A small flight camera hangs between two metal plates, on one M2 screw a side. This part sits in each plate's window and keeps the screw off the metal. Datum: the window's centre, in the plate's outer face.

- Window: 10.6 × 7 mm with corners of 1.5 mm radius, through a plate 2.5 mm thick.
- The screw's head bears on this part from outside.
- The camera's flank must be drawn against the plate's inner face, since friction there holds the tilt. Nothing soft may come between them.
- The crew may choose between two screw positions, 4.4 mm apart along the window's length.
- It must stay in place by itself while the camera is out.
- Motors shake the plate, and a parked vehicle reaches 60 °C.

The yearly need is 6,000.

Silicone of 70 Shore A is soft enough to cushion a screw and is untroubled by 60 °C. At 6,000 a year a small compression mould suits it. The mould parts under the flange, and two pins core the holes.

The flange is 0.5 mm thick and reaches 1 mm past the window all round, to hold it against the pull of the screw's head. How hard that screw may be tightened is to be tested. The plug is 0.15 mm a side larger than the window, which holds it there without glue, and a 0.3 mm chamfer starts it.

The plug is 1.7 mm long in a 2.5 mm plate. It ends 0.8 mm short of the inner face, so the camera meets metal and not rubber. That keeps the tilt firm, but lets nearly all of the plates' vibration through to the camera: the silicone cushions only the screw.

Two 2 mm holes at 4.4 mm pitch give the two positions.

The model, in build123d:

```python
"""Camera damper. A thin flange stands on z = 0, outside the side plate; the plug points down into the plate's window."""

from build123d import *

SIDE_T = 2.5
DAMPER_L, DAMPER_W, DAMPER_R = 10.6, 7, 1.5  # the damper's window in the side plate
DAMPER_SUNK = 0.8  # its plug ends this far under the plate's inner face
DAMPER_SQUEEZE, DAMPER_LEAD = 0.15, 0.3  # a side, in the window; the plug's lead-in
FLANGE_RIM, FLANGE_T = 1, 0.5
CAMERA_HOLE_D, CAMERA_HOLE_PITCH = 2, 4.4  # the camera tilts on one screw a side, in either hole


def damper_seat(grown=0):
    """The outline of the damper's window in the side plate, grown all round."""
    with BuildSketch(mode=Mode.PRIVATE) as seat:
        RectangleRounded(DAMPER_L + 2 * grown, DAMPER_W + 2 * grown, DAMPER_R + grown)
    return seat.sketch


with BuildPart() as damper:
    with BuildSketch():
        add(damper_seat(FLANGE_RIM))
    extrude(amount=FLANGE_T)
    fillet(damper.edges().group_by(Axis.Z)[-1], FLANGE_T / 2)
    with BuildSketch():
        add(damper_seat(DAMPER_SQUEEZE))
    extrude(amount=DAMPER_SUNK - SIDE_T)
    chamfer(damper.edges().group_by(Axis.Z)[0], DAMPER_LEAD)
    with GridLocations(CAMERA_HOLE_PITCH, 0, 2, 1):
        Hole(CAMERA_HOLE_D / 2)

result = damper.part
```
